A bench machine's lower cabinet needs a top that separates its electrics from the bed 5.5 mm above. Taking x from the cabinet's middle and y from its front face, the walls enclose x ±448.5, y 1.5 to 1138.5, less a recess at front and rear, each x -223.5 to 264.5 and reaching 381.5 in. Seven 40 mm square bed supports come through at x ±377, y 290, 570 and 780, and at (-377, 865); they must not load this part. Cables and a camera come down between x 0 and 340, y 470 and 710. Four 34 mm grommets sit at (-330, 100), (410, 100), (-350, 1090) and (-300, 1090). Upper housings screw down with M5 at x -436, -259, 354 and 436, y 60 and 1080. The right one carries a console on which people lean with 200 N, up to 190 mm ahead of the face and as far out as x 727. Yearly need: 200.

This part closes a space and holds covers. The lean on the console tips its housing forward about the front screws and lifts the rear pair with only 200 x (190 + 60) / (1080 - 60) = 49 N. At the console's far end it also tips the housing sideways about the outer screws, and lifts the inner pair with 200 x (727 - 436) / (436 - 354) = 710 N. The console hangs on the housing's front, so the front inner screw may take nearly all of that, before the roof that joins the two housings takes its share. With a yield point of 140 N/mm2, a 1.5 mm sheet whose edges are held by welds gives way under a point load at about 4 x 3.14 x 140 x 1.5 x 1.5 / 4 = 989 N, so 1.5 mm DC01 is enough. It is cut flat by laser as one H-shaped sheet, is welded in, and is coated with the cabinet. A sheet that filled the walls' outline with no gap at all couldn't be counted on to drop in between folded and welded walls. Its outer edge therefore stands 0.5 mm inside them all round, which the weld still bridges.

The bed supports pass through 50 mm square openings. That leaves 5 mm all round, so machine forces go to the frame and not into the sheet. One window of 680 x 284 mm, centred on the sheet, passes the bed's cables and the camera, and leaves 46 mm of sheet to each recess. Its corners have a 10 mm radius.

M5 has a 0.8 mm pitch, so the sheet would hold barely two threads. The eight housing screws therefore get 6.4 mm holes for clinch nuts.

CAD program (CadQuery, mm):

```python
"""Deck."""

import cadquery as cq


def grid(xs, ys):
    """Every point with one of these x and y."""
    return [(x, y) for x in xs for y in ys]


CLINCH = {3: (4.2, 6.3, 1.5), 4: (5.4, 7.9, 2), 5: (6.4, 8.7, 2)}  # hole, body, height
WIDTH = 900
DEPTH = 1140
SIDE, MID_Y = WIDTH / 2, DEPTH / 2
SHEET, BEND_R = 1.5, 2
EDGE_GAP = 0.5  # lets the deck drop in between the walls; the weld bridges it
RECESS_X, RECESS_DEPTH = (-222, 263), 380
OPENING_X = (-245, 340)
GROMMET_HOLE = 34
HOUSING_TAB_Y = (60, DEPTH - 60)
HOUSING_TAB_HOLE = 14
HOUSING_SCREWS = grid((-SIDE + HOUSING_TAB_HOLE, OPENING_X[0] - HOUSING_TAB_HOLE, OPENING_X[1] + HOUSING_TAB_HOLE, SIDE - HOUSING_TAB_HOLE), HOUSING_TAB_Y)
DECK_WINDOW = (680, 284)
DECK_DUCTS = grid((-330, 410), (100,)) + grid((-350, -300), (1090,))  # cable ways with grommets
TUBE = 40
FRAME_X = (-377, 377)
POST_Y = (205, 865)
BED_BOLTS = grid(FRAME_X, (290, MID_Y, 780)) + [(FRAME_X[0], POST_Y[1])]  # the bed is shimmed flat on the welded pads; the last takes the Y thrust


def windows(middles, width, height, r):
    return cq.Workplane("XY").pushPoints(middles).rect(width, height).extrude(-SHEET).edges("|Z").fillet(r)


def cabinet_plan():
    """The H that lies inside the lower walls, with a gap all round."""
    edge = SHEET + EDGE_GAP
    x, left, right, deep = SIDE - edge, RECESS_X[0] - edge, RECESS_X[1] + edge, RECESS_DEPTH + edge
    front = [(-x, edge), (left, edge), (left, deep), (right, deep), (right, edge), (x, edge)]
    plate = cq.Workplane("XY").polyline(front + [(u, DEPTH - v) for u, v in front[::-1]]).close().extrude(-SHEET)
    recess_corners = cq.selectors.BoxSelector((left - 1, deep - 1, -SHEET), (right + 1, DEPTH - deep + 1, 1))
    return (
        plate
        .edges("|Z and (<X or >X)").fillet(BEND_R - EDGE_GAP)
        .edges("|Z").edges(recess_corners).fillet(BEND_R + edge)
    )


result = (
    cabinet_plan()
    .cut(windows([(0, MID_Y)], *DECK_WINDOW, 10))
    .cut(windows(BED_BOLTS, TUBE + 10, TUBE + 10, 2))
    .pushPoints(DECK_DUCTS).hole(GROMMET_HOLE)
    .pushPoints(HOUSING_SCREWS).hole(CLINCH[5][0])
)
```
